The red, glowing tip of a toy gun. The gun's two halves close round it.

- Muzzle: a wall 1.6 mm thick with a 13 mm hole. Its inner face is the datum.
- Behind the wall is a chamber 14.8 mm across and 1.6 mm deep, closed by a rib.
- A 5 mm LED on the axis comes through the rib and reaches 4.7 mm past the datum towards the front.
- At least 15 mm of red should show outside the muzzle, and light up to its end.
- A child may pull it with 70 N, suck it or poke with it, so it mustn't come out or have a sharp edge.
- 100,000 a year.

Light has to reach the end, so the tip is a hollow cup of clear red polystyrene, moulded in one piece and open at the back for the LED.

A flange 14.3 mm across and 1.2 mm thick lies in the 1.6 mm chamber, and its edge overlaps the muzzle hole by 0.65 mm all round. A 70 N pull shears it with 70/(π × 12.8 × 1.2) = 1.5 MPa, so it stays in without cement.

The body is 12.8 mm across at the flange, 0.2 mm less than the hole, and narrows by 0.6 mm towards the front for draft. With a length of 21.7 mm it shows almost 19 mm outside. The hollow starts at 10 mm across, which clears the LED and leaves a 1.4 mm wall. The end is 1.9 mm thick, with a 0.5 mm dimple that suggests a bore. Its outer edge is rounded to 2.6 mm for a child's mouth and hands.

The part in FreeCAD (millimetres):

```python
"""Gun tip. z = 0 is the back of the flange, and z points to the front. With the flange midway in its chamber, the muzzle wall's inner face is at z = 1.4."""

import math
import FreeCAD as App
import Part
from FreeCAD import Vector

TIP_D = 12.8
TIP_END = 33
TIP_FLANGE_U = (11.3, 12.5)
TIP_FLANGE_D = 14.3


def lean(height, angle):
    return abs(height) * math.tan(math.radians(angle))


def spun(profile):
    """Points (radius, height) revolved about z."""
    points = [Vector(x, 0, z) for x, z in profile]
    face = Part.Face(Part.makePolygon(points + points[:1]))
    return face.revolve(Vector(0, 0, 0), Vector(0, 0, 1), 360)


length, r, flange = TIP_END - TIP_FLANGE_U[0], TIP_D / 2, TIP_FLANGE_U[1] - TIP_FLANGE_U[0]
tip = spun([(0, 0), (TIP_FLANGE_D / 2, 0), (TIP_FLANGE_D / 2, flange), (r, flange), (r - 0.3, length), (0, length)])
tip = tip.makeFillet(2.6, [e for e in tip.Edges if abs(e.CenterOfMass.z - length) < 0.01])
tip = tip.cut(spun([(0, 0), (r - 1.4, 0), (r - 1.7, length - 3), (r - 3, length - 1.9), (0, length - 1.9)]))
tip = tip.cut(Part.makeCone(4.4 / 2, 4.4 / 2 + lean(0.5, 20), 0.5, Vector(0, 0, length - 0.5)))

result = tip.removeSplitter()
Part.show(result)
```
